This is the wheel centre of a small indoor robot: it joins a rubber tyre to a gearmotor's output shaft. The shaft is 3 mm in diameter, 2.5 mm across its flat, and stands 9.3 mm out from the gearbox face; a bush round it stands out 0.6 mm. The wheel's middle plane lies 4.3 mm from that face. The tyre is silicone, 6.5 mm wide, with a free bore of 25.4 mm and a central inner groove 27.0 mm in diameter and 2 mm wide. The motor can deliver 42 mN m if the wheel jams, and the floor pushes up with as much as 18 N. The wheel must come off again for replacement. 10,000 are needed a year, from moulds that open in one straight line.

Torque goes through the flat. In a jam, half the flat, 1.12 mm wide over some 7.6 mm of bore, sees 3 x 42 / (1.12² x 7.6) = 13 MPa, which ABS carries. Injection moulding suits the quantity, and the parting plane runs through the middle of the tyre's rib, so nothing is undercut.

The rim is 26 mm across and 6.2 mm wide, with a rib of 27.6 x 2 mm, so the tyre sits stretched and cannot walk off. Three spokes join it to a 5.8 mm boss, which runs outward to the end of the shaft for a longer guide.

A moulded bore cannot be trusted to a few hundredths for its grip. Only the inner 3 mm therefore press, with three small ribs, one under each spoke, that the shaft crushes by 0.1 mm. A 0.8 mm slit lets the boss spring open. I estimate 50 N to pull the wheel off, still to be tested. A cone at the inner end leads the shaft in.

CAD program (CadQuery, mm):

```python
"""Hub. z = 0 is the wheel's middle plane and z runs outward along the shaft, so the gearbox face is at z = -4.3.
FACE_X is that face's distance from the robot's middle, and TRACK the distance between the two wheels' middle planes."""

import math
import cadquery as cq

DRAFT = 0.5
FACE_X = 36.4
SHAFT_D, SHAFT_FLAT, SHAFT_L = 3, 2.5, 9.3
TRACK = 81.4
RIM_D, RIM_W, WINDOW_D, BOSS_D = 26, 6.2, 22.6, 5.8
BOSS_END = FACE_X + SHAFT_L - TRACK / 2
BEAD_D, BEAD_W = 27.6, 2  # rib that keeps the tyre on
SPOKES, SPOKE_ANGLE, SPOKE_BLEND, WINDOW_R, SLIT_W = 3, 20, 0.5, 1.6, 0.8
HUB_PRESS, CRUSH, CRUSH_R = 0.03, 0.1, 0.25


def d_section(less=0):
    """The gearmotor's 3 mm D-shaft, 2.5 across the flat; the flat looks toward -x."""
    flat = SHAFT_D / 2 - SHAFT_FLAT + less / 2
    return (
        cq.Sketch()
        .circle((SHAFT_D - less) / 2)
        .push([(flat - SHAFT_D / 2, 0)])
        .rect(SHAFT_D, SHAFT_D, mode="s")
        .reset()
    )


def hub_window():
    half = 180 / SPOKES - SPOKE_ANGLE / 2
    c, s = math.cos(math.radians(half)), math.sin(math.radians(half))
    outer, inner = WINDOW_D / 2, BOSS_D / 2
    return (
        cq.Sketch()
        .arc((0, 0), outer, -half, 2 * half)
        .segment((outer * c, outer * s), (inner * c, inner * s))
        .arc((0, 0), inner, -half, 2 * half)
        .segment((inner * c, -inner * s), (outer * c, -outer * s))
        .assemble()
        .vertices(">X")
        .fillet(WINDOW_R)
        .reset()
        .vertices("<X")
        .fillet(1.2)
        .reset()
    )


r, w, lean = RIM_D / 2, RIM_W / 2, math.tan(math.radians(1))
hub = (
    cq.Workplane("XZ")
    .polyline([(0, 0), (BEAD_D / 2, 0), (BEAD_D / 2 - lean, BEAD_W / 2), (r, BEAD_W / 2), (r - 2 * lean, w), (0, w)])
    .close()
    .revolve(360, (0, 0, 0), (0, 1, 0))
    .edges(">Z")
    .fillet(0.4)
)
window = cq.Workplane("XY").placeSketch(hub_window()).extrude(w, taper=-1)
for i in range(SPOKES):
    hub = hub.cut(window.rotate((0, 0, 0), (0, 0, 1), i * 360 / SPOKES))
window_edges = [e for wire in hub.faces(">Z").val().innerWires() for e in wire.Edges()]
hub = hub.newObject(window_edges).fillet(SPOKE_BLEND)
hub = hub.mirror("XY", union=True)

boss = (
    cq.Workplane("XZ")
    .polyline([(0, w - 1), (BOSS_D / 2 - 0.08, w - 1), (BOSS_D / 2 - 0.15, BOSS_END), (0, BOSS_END)])
    .close()
    .revolve(360, (0, 0, 0), (0, 1, 0))
    .edges(">Z")
    .fillet(0.4)
)
hub = hub.union(boss)
hub = hub.cut(cq.Workplane("XY").placeSketch(d_section()).extrude(BOSS_END))

crush_at = SHAFT_D / 2 - CRUSH + CRUSH_R
crush_angle = math.radians(180 / SPOKES)
press_section = (
    d_section(HUB_PRESS)
    .push([
        (crush_at * math.cos(crush_angle), -crush_at * math.sin(crush_angle)),
        (crush_at * math.cos(crush_angle), crush_at * math.sin(crush_angle)),
        (SHAFT_D / 2 - SHAFT_FLAT + CRUSH - CRUSH_R, 0),  # on the flat
    ])
    .circle(CRUSH_R, mode="s")
    .reset()
)
hub = hub.cut(cq.Workplane("XY").placeSketch(press_section).extrude(-w))

# lead-in for the shaft
lead_in = cq.Solid.makeCone(SHAFT_D / 2 + 0.3, SHAFT_D / 2 - 0.7, 1, pnt=cq.Vector(0, 0, -w))
hub = hub.cut(cq.Workplane(obj=lead_in))

# the slit lets the boss spring open on the shaft
slit = (
    cq.Workplane("XY")
    .center(BOSS_D / 2, 0)
    .rect(BOSS_D, SLIT_W)
    .extrude(RIM_W, both=True, taper=-DRAFT)
)
hub = hub.cut(slit)

result = hub
```
